- Front of the raised, hollow rib that dresses the middle post on each side of a stainless serving rack.
- Datum: foot of the post, on its centre line; z up.
- Post: 40 mm wide, flat, 1.5 mm stainless, with four M3 screws from behind at z 80, 120, 160 and 200. They must grip this part without showing in front.
- Above: a button box begins at z 227; its cover's outer face stands 22 mm off the post, and the rib should lie flush with it. The exit key on that cover reaches down to z 217, and its flat back lies against the rib's front there.
- The rib's side wall follows this part's outline.
- Guests brush against it, food splashes it, and it is wiped daily.
- 400 a year.

With no screw allowed in front, the threads have to sit on the back. The face is a flat piece of 1.5 mm stainless 304, without any hole; threaded studs are welded behind it to meet the post's four screws.

Its outline starts at z 16 with a round end of 19 mm radius, so it is 38 mm wide there and stays on the 40 mm post. It then narrows by 2° a side to about 25 mm at the top, and ends 0.25 mm under the button box so the two don't jam. The round end also lets the side wall be rolled from one strip without a corner.

The sheet is laser-cut and tumbled, because hands touch its edges. After the side wall is welded on, the rib is polished as one piece.

The part in CadQuery (millimetres):

```python
"""Rib face. Here y runs up the post from its foot, where the brief has z; z runs outward from the back of the sheet."""

import math
import cadquery as cq

RACK_T = 1.5
RACK_NECK = 227
RIB_R, RIB_TAPER, RIB_Z = 17.5, 2, 16

taper = math.radians(RIB_TAPER)
outer_r = RIB_R + RACK_T
side_x = outer_r * math.cos(taper)
side_y = RIB_Z + outer_r * (1 + math.sin(taper))
top_y = RACK_NECK - 0.3 + RACK_T * math.sin(taper)
top_x = side_x - (top_y - side_y) * math.tan(taper)

face = (
    cq.Workplane("XY")
    .moveTo(-side_x, side_y)
    .threePointArc((0, RIB_Z), (side_x, side_y))
    .lineTo(top_x, top_y)
    .lineTo(-top_x, top_y)
    .close()
    .extrude(RACK_T)
)

result = face
```
